We need a lid for a flat camera housing that goes 30 m deep in the sea. The housing's face is 316 × 120 mm with 22 mm corners, and its pocket is 292 × 96 mm. Between pocket and screws runs a groove, 1.5 mm deep, with a 2 mm O-ring.

Measured from the middle of the face, M3 threads 8 mm deep stand at x = ±18.75, ±56.25, ±93.75 and ±131.25 on y = ±55.5, and at x = ±153.5 on y = ±20. The lid has to seat firmly on the housing's face, and hands and cables will brush past its outside. Make two a year.

Sea pressure at 30 m is 0.30 MPa and presses the lid onto its seat, so the plate's bending sets the thickness, not the screws. Treated as a strip simply supported over the 96 mm pocket, 4.76 mm plate sees 0.75 × 0.30 × 96² / 4.76² = 92 MPa. 6061-T6 yields at about 276, so it has a factor of three.

A flat plate is enough, because the groove is in the housing: seated on metal, the lid squeezes the 2 mm cord to 1.5, a quarter. The outline follows the housing's face and is laser-cut. The twenty screw holes are drilled in a jig and countersunk, so no heads stand out to catch a cable. M3 × 12 screws then reach about 7 mm into the threads. The rim is chamfered 0.3 mm on both faces for hands, and the plate is anodised against the sea.

The part in FreeCAD (millimetres):

```python
"""Stereo cover."""

import FreeCAD as App
import Part
from FreeCAD import Vector

EDGE_BREAK = 0.3  # chamfer round the rim, on both faces
STEREO_W = 316
STEREO_H = 120
STEREO_R = 22
STEREO_COVER = 4.76
STEREO_SCREW_EDGE = 4.5
CLEARANCE = {3: 3.4, 4: 4.5, 5: 5.5, 6: 6.6}


def clear(at, m, depth):
    """Clearance hole for a screw, countersunk for ISO 10642."""
    r = CLEARANCE[m] / 2
    sink = round(2.24 * m + 0.1, 1)
    # the 90 degree countersink and the bore both run 1 mm past the plate
    section = Part.Face(Part.makePolygon([
        Vector(0, 0, -depth - 1),
        Vector(r, 0, -depth - 1),
        Vector(r, 0, r - sink / 2),
        Vector(sink / 2 + 1, 0, 1),
        Vector(0, 0, 1),
        Vector(0, 0, -depth - 1),
    ]))
    return section.revolve(Vector(0, 0, 0), Vector(0, 0, 1), 360).translated(Vector(*at))


def both(points):
    """Each point and its twin across x = 0."""
    return [(s * p[0], *p[1:]) for s in (-1, 1) for p in points]


STEREO_SCREWS = [((k - 3.5) * 37.5, s * (STEREO_H / 2 - STEREO_SCREW_EDGE)) for k in range(8) for s in (-1, 1)] + both([(STEREO_W / 2 - STEREO_SCREW_EDGE, s * 20) for s in (-1, 1)])

STEREO_COVER_HOLES = [clear((*p, STEREO_COVER), 3, STEREO_COVER) for p in STEREO_SCREWS]

piece = Part.makeBox(STEREO_W, STEREO_H, STEREO_COVER, Vector(-STEREO_W / 2, -STEREO_H / 2, 0))
corners = [e for e in piece.Edges if abs(e.CenterOfMass.z - STEREO_COVER / 2) < 0.01]
piece = piece.makeFillet(STEREO_R, corners)
rim = [e for e in piece.Edges if abs(e.CenterOfMass.z - STEREO_COVER / 2) > 1]
piece = piece.makeChamfer(EDGE_BREAK, rim)

result = piece.cut(STEREO_COVER_HOLES)
Part.show(result)
```
